- Closes the belt drive in the right side of a robot's forearm and carries a small electrical box.
- Datum: tilt axis at the casting's flat face; x forward, y outward, z up, in mm.
- Casting: round-ended outline, 47.7 radius about x = 0 and −138. M4 threads at (x, z) (−108, ±41.5), (−38, ±41.5), (32, ±27).
- A gasket holds the rim at y = 0.8.
- Inside: pulleys up to 31 across at x = 0 and −130.5, reaching y = 13.5; belt runs near z = ±13.
- Box: 76 × 60, two 2.9 mm tapping screws at x = −76 and −22, z = 0, through its 2.5 floor.
- Outside limit: y = 20.
- The forearm's left side needs a cover on the same pattern, without the box and without open holes.
- IP40, occasional knocks. 1,000 a year for each side.

The outline and screws are symmetrical about z = 0, so one moulding, turned over, also fits the left side. That gives one mould 2,000 shots a year. PC-ABS takes the knocks.

The wall is 2.5 mm. The outer face lies at y = 18, so the inside clears the pulleys by 2 mm. The edge slopes back at about 45° over the last 14 mm.

Two posts for the box stand inside at z = 0, between the belt's runs. Each is moulded with a blind hole from within, behind a closed skin. On this cover the skin is drilled through at 2.3 mm from outside; on the left one it stays shut and keeps lint out.

The six screws sit in notches open to the side, on seats 4 mm thick, so short screws do and a driver reaches them straight. All upright walls have draft. The gate has a small flat of its own behind the round end, clear of the sealing rim.

CAD program (CadQuery, mm):

```python
"""Right wrist cover. The origin lies 366 behind the tilt axis and 62 inside the casting's flat face, and Y points inward:
the brief's (x, y, z) is (x + 366, -62 - y, z) here."""

import math
import cadquery as cq

FOREARM_L = 366
DRAFT, FINE_DRAFT = 1.5, 1  # castings and covers; small mouldings, whose upright sides lean for it
CLEARANCE = {2.5: 2.9, 3: 3.4, 4: 4.5, 5: 5.5, 6: 6.6, 8: 9, 10: 11, 12: 13.5}
COVER_SLOPE = 14
FOREARM_SIDE = ((FOREARM_L, 0, 49), (228, 0, 49))
FOREARM_SPLIT = 62
FOREARM_HALF = 80
WRIST_COVER_SCREWS = [(258, 41.5, 90), (328, 41.5, 90), (398, 27, 40), (398, -27, -40), (328, -41.5, -90), (258, -41.5, -90)]
COVER_WALL = 2.5
COVER_SEAT = 4
NOTCH_D = 9.4
GASKET_GAP = 0.8
INNER_R, NOTCH_R = COVER_WALL / 2, 0.6  # where the walls of a moulding meet inside; round a screw's seat
GATE_PAD = (7, 2.4, 0.2)  # width, height, and how far it stands out: a flat under or behind a round cover, where its gate is cut off clear of the gasket
TAPPING_PILOT = {2.2: 1.8, 2.9: 2.3}
BOX_AT = (317, -2)
BOX_FIXINGS = [(-27, 2), (27, 2)]
SLOPE = math.tan(math.radians(DRAFT))
BOX_POSTS = [(BOX_AT[0] + x, BOX_AT[1] + z) for x, z in BOX_FIXINGS]


def lofted(u, v, run, sections, way=0):
    """A ruled loft along Y through slots (level, width), whose ends are run apart."""
    wires = [cq.Workplane("XZ", origin=(u, y, v)).slot2D(run + w, w, way).val() for y, w in sections]
    return cq.Workplane(obj=cq.Solid.makeLoft(wires, True))


def side_loft(sections):
    """A loft through the forearm's side outline, from (level, inset)."""
    (u1, v, r), (u0, _, _) = FOREARM_SIDE
    return lofted((u0 + u1) / 2, v, u1 - u0, [(y, 2 * (r - inset)) for y, inset in sections])


def ease(body, opening, radius):
    """Rounds the level edges of a body, but none in its opening."""
    return body.edges().filter(
        lambda e: abs(e.startPoint().y - e.endPoint().y) < 0.01 and e.Center().y < opening - 0.1
    ).fillet(radius)


def notch(a, b, screw, d):
    """A drafted notch round a screw (u, v, way), open along its way."""
    u, v, way = screw
    turn = math.radians(way)
    sections = [(a, d), (b, d + 2 * abs(b - a) * SLOPE)]
    return lofted(u + 15 * math.cos(turn), v + 15 * math.sin(turn), 30, sections, way)


def drum(a, b, d, u, v, end):
    """A cone along Y from the diameter d at a to the diameter end at b."""
    return cq.Workplane(obj=cq.Solid.makeCone(d / 2, end / 2, b - a, cq.Vector(u, a, v), cq.Vector(0, 1, 0)))


def boss_edges(body, screw, opening):
    """The edges where a screw's boss meets the walls and the roof of the room."""
    u, v, way = screw
    turn = math.radians(way)

    def meets(e):
        c = e.Center()
        du, dv = c.x - u, c.z - v
        along = du * math.cos(turn) + dv * math.sin(turn)
        return c.y < opening - 0.1 and math.hypot(du, dv) < 10 and abs(along) > 0.1

    return body.edges().filter(meets)


rim = -FOREARM_SPLIT - GASKET_GAP

# The outside, with its sloping edges
knee = -FOREARM_HALF + COVER_SLOPE
rim_inset = 1.3 + 0.2 * (-FOREARM_SPLIT - rim) / (-FOREARM_SPLIT - knee)
outside = ease(side_loft([(rim, rim_inset), (knee, 1.5), (-FOREARM_HALF, COVER_SLOPE + 1)]), rim, 4)

# The flat for a gate
width, height, proud = GATE_PAD
edge = FOREARM_SIDE[1][0] - FOREARM_SIDE[1][2] + 1.3
gate_pad = (
    cq.Workplane("XZ", origin=(edge + (2 - proud) / 2, rim, 0))
    .rect(2 + proud, width)
    .extrude(height, taper=FINE_DRAFT)
)

# The room under the cover
opening, roof, run = rim + 1, -FOREARM_HALF + COVER_WALL, COVER_SLOPE - COVER_WALL
room_inset = 1.3 + COVER_WALL
room_knee = roof + (run + 1) * math.cos(math.radians(DRAFT))
room = side_loft([
    (opening, room_inset),
    (room_knee, room_inset + (opening - room_knee) * SLOPE),
    (roof, room_inset + (opening - roof) * SLOPE + run + 0.3),
])
room = ease(room, opening, 2)

for screw in WRIST_COVER_SCREWS:
    room = room.cut(notch(rim + 2, rim - 34, screw, NOTCH_D + 2 * COVER_WALL - 0.6))
    room = boss_edges(room, screw, opening).fillet(INNER_R)

for x, z in BOX_POSTS:  # for the junction box
    room = room.cut(drum(-FOREARM_HALF, -FOREARM_HALF + 9, 6.5, x, z, 6))
    room = room.edges(cq.selectors.NearestToPointSelector((x, roof, z))).fillet(INNER_R)

part = outside.union(gate_pad).cut(room)

# The screws' seats and holes
for screw in WRIST_COVER_SCREWS:
    seat = notch(rim - COVER_SEAT, rim - 36, screw, NOTCH_D).faces(">Y").edges().fillet(NOTCH_R)
    hole = drum(rim - COVER_SEAT - 1, rim + 1, CLEARANCE[4] + 0.2, *screw[:2], CLEARANCE[4])
    part = part.cut(seat).cut(hole)

# Core pins for the holes of thread-forming screws, which are then drilled through
pilot, depth = TAPPING_PILOT[2.9], 9 - COVER_WALL
for x, z in BOX_POSTS:
    part = part.cut(drum(roof, roof + depth, pilot + 0.1 - depth / 50, x, z, pilot + 0.1))
    part = part.cut(cq.Workplane("XZ", origin=(x, -FOREARM_HALF, z)).circle(pilot / 2).extrude(-10))

result = part
```
